A small lever on the base of a palletizing arm swings aside to let the arm turn a full half circle, then stops it. This part is the lever's pivot.

- Lever: 30 mm thick, bore Ø32 H7. It must swing freely by 30° each way and must not lift off.
- Base: ductile iron, with a Ø32 H7 bore 45 deep below the lever and an M8 thread, 12 deep, in the bore's floor.
- Worst load, with the drive pushing at peak torque: 26 kN at 18 mm above the base and 28 kN at 15 mm, both in the same direction.
- The lever swings slowly, up to 60° at a time, with dust about and no regular greasing.
- It must come out from above for repair.
- 300 a year.

Both forces push the same way, so the pin takes 54 kN in all. At the mouth of the base's bore they bend it with 26 × 18 + 28 × 15 = 888 N·m. A plain Ø32 section with a 9 mm hole has about 3,190 mm³, which gives 280 MPa. Pre-hardened 42CrMo4 stands that with a good margin and is ready for use after turning.

I keep the same diameter, 31.96, over the whole length. It fills the 45 mm bore to the floor and carries the lever above, with no step at the loaded section.

A Ø38 head, 5 thick, keeps the lever down. It sits 30.5 above the base, so the 30 mm lever keeps 0.5 of play when the screw is tight. One long M8 countersunk screw runs through the middle and pulls the pin onto the bore's floor. The head is painted.

CAD program (build123d, mm):

```python
"""Dog pin."""

import math
from typing import NamedTuple
from build123d import *

STOCK = 3
LEAD = 0.6
SLIP = 0.04
CLEAR = {3: 3.4, 4: 4.5, 5: 5.5, 6: 6.6, 8: 9, 10: 11, 12: 13.5, 16: 17.5}
CORD, GROOVE_W, GROOVE_DEPTH = 2, 3, 1.6  # O-rings
SLOT_TRAVEL = 2  # a dowel's slot is so much longer than it is wide
PX = (1, 0, 0)
NZ = (0, 0, -1)


class Facing(NamedTuple):
    """An open round face. enter: the side on which the cutter has room."""
    at: tuple
    way: tuple
    d: float
    cored: float = 0
    enter: tuple = PX


class Recess(NamedTuple):
    """A round recess with a flat floor, from `above` over its mouth; a fit has a lead-in."""
    at: tuple
    way: tuple
    d: float
    depth: float
    cored: float = 0
    above: float = 0
    fit: bool = False


class Groove(NamedTuple):
    """Takes an O-ring of this bore in a face."""
    at: tuple
    way: tuple
    bore: float


class Undercut(NamedTuple):
    """Widens a bore from at onward; a fit is open at its far side, and has its lead-in there."""
    at: tuple
    way: tuple
    d: float
    width: float
    bore: float
    fit: bool = False


class Slot(NamedTuple):
    """Takes a reducer's dowel. It fits the dowel across and points at the pilot, so that the pilot alone centres and the dowel alone clocks."""
    at: tuple
    way: tuple
    dowel: float
    depth: float
    pilot: tuple = (0, 0)

    def width(self):
        return self.dowel + SLIP

    def plane(self):
        return Plane(self.at, x_dir=Vector(*self.at[:2]) - Vector(*self.pilot), z_dir=self.way)


class Drilling(NamedTuple):
    at: tuple
    way: tuple
    d: float
    depth: float
    above: float = 0
    reamed: bool = False
    flat: bool = False
    sunk: float = 0
    jig: bool = False  # in a jig the reamer goes as deep as the drill

    def pilot(self):
        return round(self.d - (0.2 if self.d <= 13 else 0.5) * self.reamed, 2)

    def drill_depth(self):
        return self.depth + (self.reamed and not self.jig)


def point_of(d):
    """Length of a 118 degree drill's point."""
    return d / 2 / math.tan(math.radians(59))


def turned(profile, plane=Plane.XY):
    """A body of revolution about the plane's normal, from (diameter, z) corners."""
    with BuildPart() as body:
        with BuildSketch(Plane.XZ):
            with BuildLine():
                Polyline([(d / 2, z) for d, z in profile], close=True)
            make_face()
        revolve(axis=Axis.Z)
    return body.part.solid().moved(plane.location)


def cutter(f):
    """What a machined feature takes away."""
    if isinstance(f, Groove):
        small, large = f.bore + CORD - GROOVE_W, f.bore + CORD + GROOVE_W
        return turned([(small, 0), (large, 0), (large, GROOVE_DEPTH), (small, GROOVE_DEPTH)], Plane(f.at, z_dir=f.way))
    if isinstance(f, Slot):
        with BuildPart() as slot:
            for grow, depth, taper in ((0, f.depth, 0), (LEAD, LEAD, 45)):
                with BuildSketch(f.plane()):
                    SlotCenterToCenter(SLOT_TRAVEL, f.width() + 2 * grow)
                extrude(amount=depth, taper=taper)
        return slot.part
    if isinstance(f, Facing):
        side = [(f.d, -STOCK - 2), (f.d, 0)]
    elif isinstance(f, Recess):
        mouth = [(f.d + 2 * LEAD, 0), (f.d, LEAD)] if f.fit else [(f.d, -f.above)]
        side = [*mouth, (f.d, f.depth)]
    elif isinstance(f, Undercut):
        side = [(f.d, 0), *([(f.d, f.width - LEAD), (f.d + 2 * LEAD, f.width)] if f.fit else [(f.d, f.width)])]
    elif isinstance(f, Drilling):
        mouth = [(f.sunk, 0), (f.d, (f.sunk - f.d) / 2)] if f.sunk else [(f.d, -f.above)]
        pilot = [(f.pilot(), f.depth), (f.pilot(), f.drill_depth())] * (f.drill_depth() > f.depth)
        side = [*mouth, (f.d, f.depth), *pilot, *([] if f.flat else [(0, f.drill_depth() + point_of(f.pilot()))])]
    else:
        mouth = [(f.sunk, 0), (f.m, (f.sunk - f.m) / 2)] if f.sunk else [(f.m, -f.above)]
        side = [*mouth, (f.m, f.depth), (f.core(), f.depth), (f.core(), f.drill_depth()), (0, f.drill_depth() + point_of(f.core()))]
    inner = max(getattr(f, "cored", 0) - 2, 0) if isinstance(f, Facing) or isinstance(f, Recess) and not f.depth else 0
    floor = [(inner, side[-1][1])] if side[-1][0] else []
    return turned([(inner, side[0][1]), *side, *floor], Plane(f.at, z_dir=f.way))


DOG_T = 30
DOG_BORE = 32
DOG_SEAT = 45
DOG_PIN_FOOT, DOG_PIN_NECK, DOG_PIN_TOP, DOG_PIN_HEAD = -DOG_SEAT, DOG_T + 0.5, DOG_T + 5.5, 38
DOG_PIN_LOWER = [(DOG_BORE - 1.2, DOG_PIN_FOOT), (DOG_BORE - SLIP, DOG_PIN_FOOT + LEAD), (DOG_BORE - SLIP, DOG_PIN_NECK), (DOG_PIN_HEAD, DOG_PIN_NECK)]
DOG_PIN_UPPER = [(DOG_PIN_HEAD - 2, DOG_PIN_TOP), (DOG_PIN_HEAD, DOG_PIN_TOP - 1)]
DOG_PIN_HOLE = Drilling((0, 0, DOG_PIN_TOP), NZ, CLEAR[8], DOG_PIN_TOP - DOG_PIN_FOOT + 1, sunk=18)

with BuildPart() as piece:
    add(turned([(0, DOG_PIN_FOOT), *DOG_PIN_LOWER, *DOG_PIN_UPPER[::-1], (0, DOG_PIN_TOP)]))
    add(cutter(DOG_PIN_HOLE), mode=Mode.SUBTRACT)

result = piece.part
```
